Last rotating piece of a switch-pressing drive: it takes torque from a gear train, moves a rack and turns a position sensor. Datum: the gear case's joint face, along the axis; plus is outward, in mm.

- Driving pinion: 8 teeth, module 0.4, shift +0.5, 7.16 away, from +0.1 to +2.95. Another gear begins at +2.75 on our axis.
- Rack: acetal, module 0.5, pitch line 4.5 from the axis, from -7.35 to -0.15.
- Supports: a pin, 1.5 across, enters from the plus side down to -4.0. A plain bore of 4.4 runs from -5.55 to -8.95.
- Sensor: D-shaped bore of 4, 3.5 over the flat, from -8.95 to -11.15.
- Room: radius 6.25 above the joint face, 5.25 below. It goes in from the plus side.

A stroke turns it 153 degrees. Stall is common, at 0.21 N m. Its angle must be visible at assembly. Greased, 15,000 strokes, 200,000 pieces a year.

At stall the wheel's teeth carry 210/5.6 = 37.5 N and the rack's 47 N, so the gear is hardened steel. One piece combines wheel, pinion, journal and D end, since a joint between wheel and pinion would have to carry the full torque. It is moulded from 42CrMo4 powder and sintered.

The wheel has 28 teeth at module 0.4, 2.4 mm wide. Below it come 18 teeth at module 0.5, 5.5 mm long, then a collar that takes thrust, a journal of 4.3 by 3.4 mm and the D end. Each step is smaller than the room it passes, so the gear drops in from one side.

A solid piece would be thick in the middle and shrink unevenly. A ring 6.9 mm deep round the pin's bore and a 2 mm core from the D end bring most walls to about 0.7 to 1.2 mm. Three stay outside that: the wheel's rim is 1.9 mm thick under its teeth, the floor between the pin's bore and the D end's core is 1.55 mm, and the wall at the D's flat is 0.48 mm, thinning to 0.18 mm at its chamfered end. That edge is too thin to fill reliably, so the D end's core must shrink from 2 to 1.5 mm: the wall at the flat is then 0.73 mm, or 0.43 mm at the end, and the journal's wall 1.4 mm. The wheel's run-out and the D's edge are still to be checked on the first sintered pieces. A small dimple in the wheel's face, in line with the D's flat, is the timing mark.

The part in CadQuery (millimetres):

```python
"""Output gear. Wheel, rack pinion, journal and the D end for the position sensor, under z = 0

z = 0 is the wheel's outer face, at +2.65 from the gear case's joint face; plus is outward.
SPLIT is the joint face. It and the constants named _FACE count from the middle of the rack's width, 3.75 under the joint face.
"""

import cadquery as cq
from math import acos, atan2, cos, hypot, pi, radians, sin, sqrt, tan

MARK_DEPTH = 0.3
DRAFT = 0.6
LEAD_IN = 0.3
SLOPE = tan(radians(DRAFT))
ARM_W = 7.2
MODULE, LAST_MODULE, RACK_MODULE, PRESSURE_ANGLE = 0.3, 0.4, 0.5, 20
DEDENDUM, ROOT_R, BACKLASH = 1.25, 0.35, 0.2  # in modules
WHEEL_FORM = (-0.5, 1, BACKLASH)
RACK_PINION_FORM = (0, 0.9, BACKLASH / 2)
OUTPUT_TEETH = (28, 18)
FIRST_B = 1.1
SECOND_B = 1
THIRD_B = 1
OUTPUT_B = 2.4
RACK_PINION_B = 5.5
WHEEL_GAP, END_PLAY, TOOTH_LEAD = 0.3, 0.1, 0.2
GATES = 3
OUTPUT_GATE_R = 3.9
DIMPLE_D = 1.4
DIMPLE_DEPTH = 0.3
OUTPUT_PIN_D = 1.5
OUTPUT_PIN_L = 12
BORE_PLAY = 0.04
JOURNAL_D, JOURNAL_PLAY, COLLAR_D, COLLAR_H, FLOOR_T = 4.4, 0.1, 5.6, 0.2, 1.45  # the output gear's bearing in the floor of the gear case
CORE_IN, CORE_OUT, CORE_DEPTH, END_CORE_D, END_CORE_DEPTH = 1.5, 3, 6.9, 2, 5.5  # the output gear is cored from both ends
MARK_D = 0.6
WHEEL_MARK_AT = 4.5
PLATE_T = 1.1
SIDE_PLAY = 0.15
THRUST_H = 0.15
SPLIT = ARM_W / 2 + SIDE_PLAY
SENSOR_FACE = -SPLIT - FLOOR_T
OUTPUT_FACE = SPLIT + END_PLAY + THRUST_H + OUTPUT_B  # the outer face of each wheel
THIRD_FACE = OUTPUT_FACE + WHEEL_GAP + THIRD_B
SECOND_FACE = THIRD_FACE + WHEEL_GAP + SECOND_B
FIRST_FACE = SECOND_FACE + WHEEL_GAP + FIRST_B
CASE_END = FIRST_FACE + END_PLAY + THRUST_H + PLATE_T
COLLAR_FACE = OUTPUT_FACE - OUTPUT_B - RACK_PINION_B - COLLAR_H
SENSOR_T = 2.2
D_BORE, D_FLAT, D_PLAY = 4, 3.5, 0.04


def tip_radius(teeth, form=WHEEL_FORM, module=MODULE):
    return module * (teeth / 2 + form[0] + form[1])


def root_radius(teeth, form=WHEEL_FORM, module=MODULE):
    return module * (teeth / 2 + form[0] - DEDENDUM)


def gear_outline(teeth, form, module=MODULE, z=0, less=0):
    """Involute spur gear with rounded roots at height z, one tooth on +x; less is taken off all round, for draft."""
    shift, _, thinning = form
    angle, blend = radians(PRESSURE_ANGLE), ROOT_R * module
    base, root, tip = module * teeth / 2 * cos(angle), root_radius(teeth, form, module) - less, tip_radius(teeth, form, module) - less
    foot = (pi / 2 + 2 * shift * tan(angle) - thinning) / teeth + tan(angle) - angle - less / base
    radii = [base + (tip - base) * share for share in (0, 0.15, 0.5, 1)]
    flank = [(r, foot - tan(acos(base / r)) + acos(base / r)) for r in radii]
    toe = foot + blend / (root + blend)

    def point(r, turn):
        return r * cos(turn), r * sin(turn)

    # the middle of the root's rounding, as radius and angle from the tooth's middle
    rounding = cq.Edge.makeTangentArc(
        cq.Vector(*point(root + blend, foot)),
        cq.Vector(*point(-1, foot)),
        cq.Vector(*point(root, toe)),
    ).positionAt(0.5)
    bend_r, bend = hypot(rounding.x, rounding.y), atan2(rounding.y, rounding.x)

    outline = cq.Workplane("XY", origin=(0, 0, z)).moveTo(*point(root, -toe))
    for k in range(teeth):
        middle, following = 2 * pi * k / teeth, 2 * pi * (k + 1) / teeth
        outline = (
            outline.threePointArc(point(bend_r, middle - bend), point(root + blend, middle - foot))
            .lineTo(*point(base, middle - foot))
            .spline([point(r, middle - half) for r, half in flank[1:]], includeCurrent=True)
            .threePointArc(point(tip, middle), point(tip, middle + flank[-1][1]))
            .spline([point(r, middle + half) for r, half in flank[-2::-1]], includeCurrent=True)
            .lineTo(*point(root + blend, middle + foot))
            .threePointArc(point(bend_r, middle + bend), point(root, middle + toe))
            .threePointArc(point(root, (middle + following) / 2), point(root, following - toe))
        )
    return outline.close()


def tooth_lead(tip, z, size=TOOTH_LEAD):
    """The ring that chamfers the lower ends of teeth, at height z."""
    return (
        cq.Workplane("XZ")
        .polyline([(tip - 2 * size, z - size), (tip + size, z - size), (tip + size, z + 2 * size)])
        .close()
        .revolve(360, (0, 0, 0), (0, 1, 0))
    )


def gate_dimples(radius):
    """The dimples under z = 0 in which a wheel's gates tear off."""
    dimple = cq.Solid.makeCone(DIMPLE_D / 2, DIMPLE_D / 2 - DIMPLE_DEPTH / 2, DIMPLE_DEPTH, dir=cq.Vector(0, 0, -1))
    return cq.Workplane("XY").polarArray(radius, 180 / GATES, 360, GATES).eachpoint(lambda loc: dimple.moved(loc))


def d_outline(play, z):
    """The D of the position sensor's rotor at height z, less play."""
    r, flat = (D_BORE - play) / 2, D_FLAT - (D_BORE + play) / 2
    half = sqrt(r**2 - flat**2)
    return (
        cq.Workplane("XY", origin=(0, 0, z))
        .moveTo(flat, -half)
        .lineTo(flat, half)
        .threePointArc((-r, 0), (flat, -half))
        .close()
    )


def output_cores():
    """The output gear's hollows in the wheel's face: the deep ring, the gates' dimples, the pin's bore, and the timing mark over the D's flat."""
    dimples, draft = gate_dimples(OUTPUT_GATE_R), CORE_DEPTH * SLOPE
    ring = (
        cq.Workplane("XZ")
        .polyline([(CORE_IN, 0), (CORE_IN + draft, -CORE_DEPTH), (CORE_OUT - draft, -CORE_DEPTH), (CORE_OUT, 0)])
        .close()
        .revolve(360, (0, 0, 0), (0, 1, 0))
        .faces("<Z")
        .edges()
        .fillet(TOOTH_LEAD)
    )
    bore = (
        cq.Workplane("XY")
        .circle((OUTPUT_PIN_D + BORE_PLAY) / 2)
        .extrude(-(OUTPUT_FACE + OUTPUT_PIN_L + END_PLAY - CASE_END))
    )
    lead = cq.Solid.makeCone(
        (OUTPUT_PIN_D + BORE_PLAY) / 2 + LEAD_IN, OUTPUT_PIN_D / 2 - LEAD_IN, 2 * LEAD_IN, dir=cq.Vector(0, 0, -1)
    )
    mark = cq.Workplane("XY").center(WHEEL_MARK_AT, 0).circle(MARK_D / 2).extrude(-MARK_DEPTH)
    return ring.union(dimples).union(bore.union(cq.Workplane(obj=lead))).union(mark)


shoulder, journal_end = COLLAR_FACE - OUTPUT_FACE, SENSOR_FACE + END_PLAY - OUTPUT_FACE
cores, ends = output_cores(), tooth_lead(tip_radius(OUTPUT_TEETH[1], RACK_PINION_FORM, RACK_MODULE), shoulder + COLLAR_H, 2 * TOOTH_LEAD)

rotor = d_outline(D_PLAY, journal_end).extrude(-(SENSOR_T + END_PLAY)).faces("<Z").edges().chamfer(LEAD_IN)
journal = (
    cq.Workplane("XY", origin=(0, 0, shoulder))
    .circle((JOURNAL_D - JOURNAL_PLAY) / 2)
    .extrude(-(shoulder - journal_end))
)
collar = cq.Workplane("XY", origin=(0, 0, shoulder)).circle(COLLAR_D / 2).extrude(COLLAR_H)
end_core = (
    cq.Workplane("XY", origin=(0, 0, journal_end - SENSOR_T - END_PLAY))
    .circle(END_CORE_D / 2)
    .extrude(END_CORE_DEPTH, taper=DRAFT)
)
pinion = cq.Solid.makeLoft(
    [
        gear_outline(OUTPUT_TEETH[1], RACK_PINION_FORM, RACK_MODULE, -OUTPUT_B - run, run * SLOPE).val()
        for run in (0, RACK_PINION_B)
    ],
    True,
)
wheel = gear_outline(OUTPUT_TEETH[0], WHEEL_FORM, LAST_MODULE).extrude(-OUTPUT_B)

result = (
    rotor.union(journal)
    .union(collar)
    .cut(end_core)
    .union(cq.Workplane(obj=pinion))
    .cut(ends)
    .union(wheel)
    .cut(cores)
)
```
